- Job: the magnifier in a toy microscope's eyepiece. It enlarges an image 7 mm wide about 16 times for the child's eye.
- Position: the image lies in a stop 14.5 to 15.5 mm below the underside of the lens's rim.
- Held in a bore 12.3 mm across, against a ledge above that is open 9.8 mm across. A tube 10.1 mm across inside presses on the rim from below.
- Above the ledge the opening narrows to an eye hole 8 mm across; the eyepiece's outer face is 3.6 mm above the ledge.
- Dropped in by hand, either way up.
- Eyelashes and fingers may touch it; indoors. 200,000 a year, at toy prices.

Sixteen times means a focal length near 250/16 = 15.6 mm. Two equal faces of 14.5 mm radius in acrylic give 15.3 mm, or about 16x, and put the focus within the stop's thickness. Equal faces make either way up right.

The lens is moulded in clear acrylic on polished inserts, which suits the price and doesn't splinter like glass.

Its curved part is 9.4 mm across: wider than the 8 mm eye hole, but inside the ledge's 9.8 mm opening, so only the flat rim is gripped. The rim is 12 mm across and 1.2 mm thick. Each face rises 0.78 mm, which keeps the upper one well below the eyepiece's outer face and makes the centre 2.8 mm thick.

A flat 0.45 mm deep on the rim carries the gate. With 0.15 mm of play in the bore, a stub has 0.6 mm of room and can't push the lens aside.

The part in OpenSCAD (millimetres):

```openscad
// Eye lens.

$fn = 96;

EYE_LENS_D = 12;
EYE_LENS_R = 14.5;
EYE_LENS_T = 1.2;
GATE_FLAT = 0.45; // depth of the flat on the rim, so that the gate's stub clears the bore
d = EYE_LENS_D;
t = EYE_LENS_T;
clear = 9.4;
radius = EYE_LENS_R;

rise = radius - sqrt(pow(radius, 2) - pow(clear, 2) / 4);
steps = 24; // segments from the axis out to the clear aperture

// height of the curved faces above the rim, at x from the axis
function height(x) = rise - radius + sqrt(pow(radius, 2) - pow(x, 2));

module lens() {
    rotate_extrude()
        polygon(concat(
            [for (i = [0 : steps]) let (x = clear / 2 * i / steps) [x, t + height(x)]],
            [[d / 2, t], [d / 2, 0]],
            [for (i = [steps : -1 : 0]) let (x = clear / 2 * i / steps) [x, -height(x)]]
        ));
}

module gate_side() {
    translate([d / 2 - GATE_FLAT, -d / 2, -d / 2])
        cube(d);
}

difference() {
    lens();
    gate_side();
}
```
